Job: hold the upper left calf in a powered leg frame, from the outside round the front to the inside. A 25 mm strap closes the back.

Heights are below the knee axis. The knee's metal bracket and the shin strut face each other 8 mm apart, and the cuff is clamped between them. Four M4 screws cross the gap at heights 62 and 88, 50 mm apart. The bracket and the strut's flat head are 64 mm wide and end at a height of 97 mm.

The trousered calf's axis lies 76 mm inboard of the gap's middle and 5 mm ahead of the screws' middle. Its radius is 63.5 mm at a height of 76 mm and shrinks by 0.088 mm per mm downward. Leave 4 mm for a lining. Stay between heights of 45 and 115 mm, to let the knee bend.

The calf pushes fore and aft with 60 N at its axis. Ten a year, fitted to the wearer.

A flat tab goes into the 8 mm gap, and a part ring grows out of its front edge. The tab is 7.9 mm thick, so the screws close the last tenth and clamp it. Pushed with 60 N at 76 mm, it bends with 4.6 N m. Its section of 45 x 7.9 mm then bears 10 MPa, and a 4 mm fillet eases the root.

The ring is 56 mm high. Its wall is about 10 mm thick at the upper front edge and thins to 3 to 4 mm at the inner end, where little bending is left. Three pockets lighten the thick part. A rim on the tab lies along the bracket's front edge.

The strap is sewn round an ear behind the tab, passes the back of the calf and returns through a slot near the inner end. This closes the ring.

The shape follows one calf, so it is printed, solid, in PETG. It stands on edge, and the layers run round the ring, along the bending stress.

The part in CadQuery (millimetres):

```python
"""Shin cuff left: x to the rear, y up from the knee axis, z outward. The gap's middle lies at z = -12, the screws' middle at x = 17."""

import math
import cadquery as cq

CLEAR = {2: 2.4, 3: 3.4, 4: 4.5}
BRACKET_T = 4
BOLT_SPAN, BOLT_ROWS = 50, (-62, -88)  # four M4 from a bracket to its strut
PAD_HALF = 32
PAD_END = -97
PAD_CORNER = 6
KNEE_BRACKET_Z, KNEE_PAD_X = -8, 17
CUFF_TAB_Z, CUFF_TAB_T = KNEE_BRACKET_Z - 8, 7.9  # 60 N at the calf's axis make 10 MPa in it; the bolts take up a tenth of printing tolerance
CUFF_ROOT_R, CUFF_RIM = 4, 3  # the fillet under the tab, and the rim along the bracket's front edge
SHIN_T = 6
SHIN_EDGE = 1.2
STRAP_SLOT, SLOT_BAR = (4, 27), 7  # 150 N of strap pull make 8 MPa in a bar
CUFF_ROWS = ((-52, 8, -85.5, 76), (-108, 13, -83, 72.5))  # y, centre x, centre z, radius
CUFF_END = 262
CUFF_PAD_T = 4
CUFF_STRAP_Y = -77
CUFF_SLOT_ANGLE = 252
CUFF_BAR_R = 69.3
CUFF_END_R, CUFF_SCALLOP, CUFF_SCALLOP_ANGLES = 14, (22, 6), (135, 200)  # scallop: radius, depth
CUFF_POCKET, CUFF_POCKET_R, CUFF_POCKET_ANGLES = (15, 3, 24), 73, (126, 140, 154)
CLOTH = 0.8
CALF_CONE = ((-72, 12, -88, 63), (-345, 12, -88, 39))


def polar(r, angle, about=(0, 0)):
    return about[0] + r * math.cos(math.radians(angle)), about[1] + r * math.sin(math.radians(angle))


def between(a, b, share):
    return tuple(p + (q - p) * share for p, q in zip(a, b))


def cone_at(cone, y):
    """Centre x, centre z and radius of a trouser leg at y."""
    return between(*cone, (y - cone[0][0]) / (cone[1][0] - cone[0][0]))[1:]


def bracket_bolts(x=0):
    return [(x + way * BOLT_SPAN / 2, y) for way in (-1, 1) for y in BOLT_ROWS]


def strap_eye():
    """A round-ended strap slot along y, with a bar all round it."""
    width, length = STRAP_SLOT
    outer = width + 2 * SLOT_BAR
    return (
        cq.Workplane("XY")
        .slot2D(length + outer, outer, 90)
        .slot2D(length + width, width, 90)
        .extrude(SHIN_T)
        .faces("|Z")
        .edges()
        .chamfer(SHIN_EDGE)
    )


def cone_solid(rows, grow=0):
    """A straight loft between circles (y, centre x, centre z, radius)."""
    (y0, x0, z0, r0), (y1, x1, z1, r1) = rows
    return (
        cq.Workplane("XZ", origin=(x0, y0, z0))
        .circle(r0 + grow)
        .workplane(offset=y0 - y1)
        .center(x1 - x0, z1 - z0)
        .circle(r1 + grow)
        .loft(ruled=True)
    )


def calf_sector(start, end, y0, y1):
    """A wedge about the calf's axis between two angles, counted from the rear toward the outside."""
    axis = CALF_CONE[0][1:3]
    points = [axis] + [polar(150, start + (end - start) * k / 4, axis) for k in range(5)]
    return cq.Workplane("XZ", origin=(0, y0, 0)).polyline(points).close().extrude(y0 - y1)


def calf_rows(*levels):
    return [(y, *cone_at(CALF_CONE, y)) for y in levels]


CUFF_EAR_SLOT_X = KNEE_PAD_X + PAD_HALF + 1 + STRAP_SLOT[0] / 2


def make_shin_cuff_left():
    """Its strap closes it to a ring, from the ear behind the tab to the slot in its inner end."""
    (top, *_), (bottom, *_) = CUFF_ROWS
    axis, front, rear, face = CALF_CONE[0][1:3], KNEE_PAD_X - PAD_HALF - 0.3, KNEE_PAD_X + PAD_HALF, CUFF_TAB_Z + CUFF_TAB_T
    root = front - CUFF_ROOT_R
    reach = 2 * CUFF_BAR_R

    def facing(angle):
        """Its x runs round the calf toward the tab, its y up."""
        u, v = polar(1, angle)
        return cq.Workplane(cq.Plane(origin=(axis[0], 0, axis[1]), xDir=(v, 0, -u), normal=(u, 0, v)))

    cuff = cone_solid(CUFF_ROWS).intersect(calf_sector(95, CUFF_END, top, bottom))

    # room for the strut's head
    cuff = cuff.cut(
        cq.Workplane("XY").box(PAD_HALF, top - bottom, 40, centered=False).translate((root, bottom, -40))
    )

    # with its blend into the ring, and the rim
    tab = (
        cq.Workplane("XZ", origin=(0, top, 0))
        .moveTo(root - 30, face - 34)
        .lineTo(root, face - 24)
        .lineTo(root, CUFF_TAB_Z - CUFF_ROOT_R)
        .tangentArcPoint((root + CUFF_ROOT_R, CUFF_TAB_Z), relative=False)
        .lineTo(rear, CUFF_TAB_Z)
        .lineTo(rear, face)
        .lineTo(root, face)
        .lineTo(root - 9, face - 5)
        .close()
        .extrude(top - PAD_END)
    )
    rim = (
        cq.Workplane("XZ", origin=(front - CUFF_RIM / 2, top, face))
        .rect(CUFF_RIM, 2 * BRACKET_T)
        .extrude(top - PAD_END)
        .edges("|Y")
        .fillet(1)
    )
    cuff = cuff.union(tab.union(rim))
    cuff = cuff.edges("|Z").edges(">X").fillet(PAD_CORNER)

    cuff = cuff.union(strap_eye().translate((CUFF_EAR_SLOT_X, CUFF_STRAP_Y, CUFF_TAB_Z)))
    cuff = cuff.cut(cone_solid(calf_rows(top + 1, bottom - 1), CLOTH + CUFF_PAD_T))

    # pockets between the ribs of the double wall
    length, width, depth = CUFF_POCKET
    for angle in CUFF_POCKET_ANGLES:
        x, z = polar(CUFF_POCKET_R, angle, axis)
        cuff = cuff.cut(
            cq.Workplane("XZ", origin=(x, top, z)).slot2D(length, width, angle + 90).extrude(depth)
        )

    cuff = cuff.cut(
        facing(CUFF_SLOT_ANGLE)
        .center(0, CUFF_STRAP_Y)
        .slot2D(STRAP_SLOT[1] + STRAP_SLOT[0], STRAP_SLOT[0], 90)
        .extrude(reach)
    )
    for angle in CUFF_SCALLOP_ANGLES:
        cuff = cuff.cut(
            facing(angle)
            .center(0, bottom + CUFF_SCALLOP[1] - CUFF_SCALLOP[0])
            .circle(CUFF_SCALLOP[0])
            .extrude(reach)
        )

    # the inner end's round corner
    x, y = CUFF_END_R - 0.5, bottom + CUFF_END_R - 0.5
    corner = (
        facing(CUFF_END)
        .center(x - CUFF_END_R, y - CUFF_END_R)
        .rect(2 * CUFF_END_R, 2 * CUFF_END_R)
        .extrude(reach)
        .cut(facing(CUFF_END).center(x, y).circle(CUFF_END_R).extrude(reach))
    )
    cuff = cuff.cut(corner)

    return cuff.cut(
        cq.Workplane("XY", origin=(0, 0, face))
        .pushPoints(bracket_bolts(KNEE_PAD_X))
        .circle(CLEAR[4] / 2)
        .extrude(-CUFF_TAB_T)
    )


result = make_shin_cuff_left()
```
